- Closes the rear of a robot's base and carries its connections. Origin: middle of the width, at floor level; y to the right seen from behind, z up.
- Base opening: flat face 130 mm wide, top at z 202 in the middle and 1.5 mm lower at the sides, upper corners R8. M4 threads at (±57, 105), (±57, 190), (±29, 9).
- Seal between: 0.8 mm foam, to be squeezed to 0.5 mm.
- Power socket at (32, 156): 41.5 mm body, four M3 screws on a 39.7 mm square.
- Threaded fittings: M20 × 1.5 at (-42, 32), M12 × 1 at (-46, 84), M8 × 1 at (-46, 130) and (-46, 150).
- Inside, M4 screws for a battery clip at (34, 50), a battery plug at (-7, 93) and an earth tag at (-16, 156), which needs bare metal.
- Leads need 30 mm clear depth; reach at most 45 mm behind the base.
- IP54; plugs are pushed and pulled by hand.
- 400 a year.

This is a deep tray with thick places for threads, which suits a sand casting in A356. At 400 a year a simple pattern is enough, and the tray is moulded open side up without a core.

The inside is 33 mm deep from the base's face, and the hatch ends 39 mm behind it. Side walls are 4 to 4.5 mm and taper to leave the sand. The rear wall is 6 mm, so the fittings screw straight into it: M20 × 1.5 gets four turns and M8 × 1 six.

Six tapered bosses carry the M4 fixing screws to the rim, with the heads sunk below the rear face. At each boss an 8 mm land stands 0.5 mm proud of the rim. The lands rest directly on the base and set the foam's squeeze, so overtightening can't crush it.

The earth tag gets a 12 mm boss, 1 mm high, so that a cutter can face it without touching the wall around.

The M4 holes for the battery clip, the battery plug and the earth tag run right through the rear wall. A dry thread lets splashed water creep in, so with dry screws these three holes would miss IP54, and thread locker could crack the plastic of the battery's clip and plug. So neutral-cure silicone is pressed into the outer end of each hole before its screw is driven from inside. The screw pushes it outward, away from the plastic and the earth tag's bare metal, and it fills the last turns of the thread. It can't wait until the screws are in, because they end less than 0.5 mm from the rear face and leave no room for a plug of sealant. What comes out is wiped off flush. Whenever one of these screws is taken out, its silicone is renewed.

The model, in CadQuery:

```python
"""Base hatch. x runs to the rear, and the base's face lies at x = 140."""

import math
import cadquery as cq

DRAFT = 2
STOCK = 2
GASKET = 0.5
LAND_D = 8

BOX_HALF = 65
BOX_END = 140
BOX_TOP = 202
BOX_EDGE_R = 8
HATCH_END = 179
HATCH_WALL = 6
HATCH_SCREWS = [(y, z) for y in (-57, 57) for z in (105, 190)] + [(y, 9) for y in (-29, 29)]
POWER_SOCKET, SIGNAL_SOCKET, USER_SOCKET, AIR_INLETS = (32, 156), (-42, 32), (-46, 84), [(-46, 150), (-46, 130)]
POWER_BORE = 41.5
POWER_PITCH = 39.7
SIGNAL_SHELL = (23, 20, 25)  # shell, thread, across the flats
HATCH_EARTH = (-16, 156)
EARTH_BOSS = (12, 1)
CELL_SCREW = (34, 50)
CELL_COUPLING_SCREW = (-7, 93)
CLEAR = {3: 3.4, 4: 4.5, 5: 5.5, 6: 6.6, 8: 9, 10: 11}


def across(x):
    """A workplane across (y, z) at x."""
    return cq.Workplane("YZ", origin=(x, 0, 0))


def box_section(inset=0, bottom=0):
    """The outline of the base's face across (y, z); its roof falls by 1.5 to both sides."""
    half, top = BOX_HALF - inset, BOX_TOP - inset
    points = [(-half, bottom), (half, bottom), (half, top - 1.5), (0, top), (-half, top - 1.5), (-half, bottom)]
    return cq.Sketch().polygon(points).vertices(">>Y[1]").fillet(max(BOX_EDGE_R - inset, 3)).reset()


def box_loft(start, end, first, last):
    return across(start).placeSketch(first, last.moved(cq.Location((0, 0, end - start)))).loft()


def hatch_form():
    """The base's rear cover, drawn along x."""
    return box_loft(BOX_END + GASKET, HATCH_END, box_section(0, 2), box_section(1.2, 3.2))


def hatch_room():
    room = box_loft(BOX_END - 2 * STOCK, HATCH_END - HATCH_WALL, box_section(4, 6), box_section(5.5, 7.5))
    boss = cq.Solid.makeCone(8, 8 - 45 * math.tan(math.radians(DRAFT)), 45, cq.Vector(0, 0, 0), cq.Vector(0, 0, -1))
    screw_bosses = across(HATCH_END).pushPoints(HATCH_SCREWS).eachpoint(lambda loc: boss.moved(loc), True)
    earth_boss = across(HATCH_END).pushPoints([HATCH_EARTH]).circle(EARTH_BOSS[0] / 2).extrude(-(HATCH_WALL + EARTH_BOSS[1]))
    return room.cut(screw_bosses).cut(earth_boss)


def make_base_hatch():
    """A cover, with a land at the foot of each screw's hole."""
    lands = across(BOX_END).pushPoints(HATCH_SCREWS).circle(LAND_D / 2).extrude(2 * GASKET)
    return (
        hatch_form()
        .cut(hatch_room())
        .union(lands)
        .copyWorkplane(across(HATCH_END))
        # the M4 holes through the rear wall get silicone in their outer ends before their screws go in
        .pushPoints(HATCH_SCREWS).cboreHole(CLEAR[4], 8, 7.5)
        .pushPoints([POWER_SOCKET]).hole(POWER_BORE)
        .pushPoints([POWER_SOCKET]).rect(POWER_PITCH, POWER_PITCH, forConstruction=True).vertices().hole(3)
        .pushPoints([SIGNAL_SOCKET]).hole(SIGNAL_SHELL[1])
        .pushPoints([USER_SOCKET]).hole(12)
        .pushPoints(AIR_INLETS).hole(8)
        .pushPoints([CELL_SCREW, CELL_COUPLING_SCREW, HATCH_EARTH]).hole(4)
    )


result = make_base_hatch()
```
